- We need 100,000 coupling pins a year to hang line insulators from pole hardware.
- Datum: the flat seat, 28 mm across, on the outside of the first ear. The first ear runs from 0 to 9.5 mm, the gap to 28.5 mm and the second ear to 39 mm.
- Both ears have 18 mm holes; the first is countersunk to 19.6 mm at the seat. The coupling standard fixes the shank at 16 mm.
- An eye of 16 mm round stock pulls at the middle of the gap: 35 kN lasting without yield, 70 kN for a minute without breaking.
- The pin must stay put in wind, turn freely, and come out with pliers only. A bought humpback split pin locks it: 3.7 mm wire, 4.4 mm over the hump with its legs shut. The hump starts 16 mm from the eye.
- It stays outdoors for 30 years in industrial air.

Bending governs. The ears' centres are 29 mm apart, so 35 kN at mid-gap gives 254 N·m, or 631 MPa in a 16 mm shank. I choose 42CrMo4 tempered to 32 HRC, which yields at about 850 MPa. At 70 kN the surface yields, but the plastic section still holds at 743 MPa; a test must confirm it.

A headed pin comes cheaply from wire. The 25 mm head, 5.5 mm high, uses only about 13 mm of wire length, so it upsets easily. It stays on its 28 mm seat even with the pin off centre, and the ear's countersink clears the 0.8 mm radius under it.

The cross hole is at 45 mm, outside the second ear, so it doesn't weaken the loaded length and leaves about 4 mm of end play. It is drilled 5 mm, and zinc brings it to 4.8 mm, which still passes the shut hump. Both mouths are countersunk. The 16 mm shank lets the hump spring out right behind it. The tip ends at 52 mm with a chamfer to lead it in.

The model, in CadQuery:

```python
"""Clevis pin."""

import cadquery as cq

PIN_D, PIN_L, PIN_CHAMFER = 16, 52, 0.8
HEAD_D, HEAD_H, HEAD_R, UNDER_HEAD_R = 25, 5.5, 1.5, 0.8
CROSS_D, CROSS_SINK_D, CROSS_AT = 5, 7, 45  # 4.8 once galvanised; both mouths are countersunk

head = cq.Workplane("XY").circle(HEAD_D / 2).extrude(HEAD_H)

pin = (
    cq.Workplane("XY")
    .circle(PIN_D / 2)
    .extrude(-PIN_L)
    .faces("<Z")
    .chamfer(PIN_CHAMFER)
    .union(head)
    .faces(">Z")
    .edges()
    .fillet(HEAD_R)
)

# the head's lower rim and its junction with the shank
pin = pin.edges(
    cq.selectors.BoxSelector((-HEAD_D, -HEAD_D, -0.1), (HEAD_D, HEAD_D, 0.1), boundingbox=True)
).fillet(UNDER_HEAD_R)

for side in (1, -1):
    mouth = cq.Plane(origin=(side * PIN_D / 2, 0, -CROSS_AT), xDir=(0, 1, 0), normal=(side, 0, 0))
    pin = (
        pin.copyWorkplane(cq.Workplane(mouth))
        .pushPoints([(0, 0)])
        .cskHole(CROSS_D, CROSS_SINK_D, 90)
    )

result = pin
```
